- Common pole of two welding diodes: collects their current, passes it down to a flexible band, and cools them.
- Datum: the point midway between the diodes; x across, y to the rear, z up.
- Diodes: one on each side, poles 38 mm across, 8 mm thick overall, at z = −30 (left) and +30 (right). Beyond them are copper plates 50 mm apart, recessed 0.5 mm for the poles.
- Each diode is clamped with 22 kN by two M8 screws at y = ±30, which pull on this part.
- Band: its end bolts on at z = −172.5 with two M8 at y = ±15.
- On the way down: a floor opening 52 × 96 mm. Live copper of the other pole starts at y = 50.
- 12 kA at 5% duty; the diodes lose about 600 W together.
- Water 3.5 l/min at 3 bar, G1/8. An M4 thermostat is needed.
- 12 a year.

Current, heat and clamping force all pass through this piece, so it is solid copper, milled all over. Its thickness follows from the gap: 50 − 2 × (8 − 0.5 − 0.5) = 36 mm, with a 0.5 mm seat on each side to centre the diode. The 80 mm width takes the clamp screws and stays 10 mm from the other pole. The height, 228.5 mm, brings the lower end down to the band.

With the diodes staggered, each pair of M8 threads can go 20 mm deep without meeting the other pair.

Water runs up and down three 8.8 mm bores in series, 17 mm apart, between the diodes. Only 13 mm of copper separates a diode's seat from the water. Short cross drillings join the bores, and plugs close the ends that are not ports, so straight drilling makes the whole way. The thermostat's thread is level with the middle, between the two diodes.

The part in FreeCAD (millimetres):

```python
"""Rectifier block."""

import math
import FreeCAD as App
import Part
from FreeCAD import Vector

UP = Vector(0, 0, 1)
DOWN = Vector(0, 0, -1)
FRONT = Vector(0, -1, 0)
BACK = Vector(0, 1, 0)
SIDES = (-1, 1)


def pm(half, about=0):
    """Plus and minus."""
    return (about - half, about + half)


def grid(*axes):
    """All points of the given x, y and z values."""
    xs, ys, zs = [a if isinstance(a, (tuple, list)) else (a,) for a in axes]
    return [Vector(x, y, z) for x in xs for y in ys for z in zs]


def spaced(count, pitch, about=0):
    return [about + (i - (count - 1) / 2) * pitch for i in range(count)]


G18, G14, G38 = 9.728, 13.157, 16.662
PITCH = {3: 0.5, 4: 0.7, 5: 0.8, 6: 1, 8: 1.25, 10: 1.5, 12: 1.75, 20: 2.5, G18: 0.907, G14: 1.337, G38: 1.337}
TAP_DRILL = {3: 2.5, 4: 3.3, 5: 4.2, 6: 5, 8: 6.8, 10: 8.5, 12: 10.2, 20: 17.5, G18: 8.8, G14: 11.8}
COPPER_T = 10
CLAMP_HOLES = pm(15)
CHAIN_R = 143.5
CHAIN_H = 55
CHAIN_PAD = 1
SHELF_TOP = 1252
Y_BOW = (195, 100, SHELF_TOP + CHAIN_PAD + CHAIN_H / 2 + CHAIN_R)
CRADLE_FLOOR_T = 10
CRADLE_Z = Y_BOW[2] + CHAIN_R + CHAIN_H / 2
CORE_BUILD = 20
CORE_WINDOW = (70, 80)
CORE_SEAT = (150, 60, 20)
CORE_H = CORE_WINDOW[1] + 2 * CORE_BUILD
CORE_AT = (Y_BOW[0], 760, CRADLE_Z + CRADLE_FLOOR_T + CORE_SEAT[2] + CORE_H)
COIL = (50, 136, 112)
LUG_Z = 30
DIODE_POLE = 38
DIODE_T = 8
DIODE_SEAT = 0.5
DIODE_Y = -165
RECTIFIER_W = 80
DIODE_SCREWS, RECTIFIER_T = pm(30, DIODE_Y), COIL[0] - 2 * (DIODE_T - 2 * DIODE_SEAT)
RECTIFIER_Z = (Y_BOW[2] + CHAIN_R + COPPER_T / 2 - CORE_AT[2], COIL[2] / 2)
PASS_PITCH, PASS_L, PASS_TURNS, CROSSING_D = 17, 104, (-43, 42), 7.5  # the water passes three times between the diodes: 55 W/K
PASSES, THERMOSTAT_AT = grid(0, spaced(3, PASS_PITCH), RECTIFIER_Z[1]), Vector(0, -RECTIFIER_W / 2, 0)
CROSSINGS = [*grid(0, -RECTIFIER_W / 2, PASS_TURNS), Vector(0, RECTIFIER_W / 2, PASS_TURNS[0])]  # the outlet, and two that are plugged
CROSSING_DEPTHS = [RECTIFIER_W / 2 - short for short in (PASS_PITCH, 0, 0)]


def drill(shape, d, depth, way, points):
    for p in points:
        shape = shape.cut(Part.makeCylinder(d / 2, depth, p, way))
    return shape


def tap(shape, m, depth, way, points, blind=False):
    """Tapped holes; a blind one is drilled three pitches deeper."""
    shape = drill(shape, m, depth, way, points)
    if blind:
        shape = drill(shape, TAP_DRILL[m], depth + math.ceil(3 * PITCH[m]), way, points)
    return shape


bar = Part.makeBox(RECTIFIER_T, RECTIFIER_W, RECTIFIER_Z[1] - RECTIFIER_Z[0],
                   Vector(-RECTIFIER_T / 2, -RECTIFIER_W / 2, RECTIFIER_Z[0]))
for side in SIDES:
    inward = Vector(-side, 0, 0)
    bar = tap(bar, 8, 20, inward, [Vector(side * RECTIFIER_T / 2, y - DIODE_Y, side * LUG_Z) for y in DIODE_SCREWS], blind=True)
    bar = drill(bar, DIODE_POLE + 0.2, DIODE_SEAT, inward, [Vector(side * RECTIFIER_T / 2, 0, side * LUG_Z)])
bar = tap(bar, 8, 17, UP, grid(0, CLAMP_HOLES, RECTIFIER_Z[0]), blind=True)
bar = tap(bar, 4, 7, BACK, [THERMOSTAT_AT], blind=True)
bar = drill(bar, TAP_DRILL[G18], PASS_L, DOWN, PASSES)
bar = tap(bar, G18, 8, DOWN, PASSES)
for port, way, depth in zip(CROSSINGS, (BACK, BACK, FRONT), CROSSING_DEPTHS):
    bar = drill(bar, CROSSING_D, depth, way, [port])
    bar = tap(bar, G18, 8, way, [port], blind=True)

result = bar.removeSplitter()
Part.show(result)
```
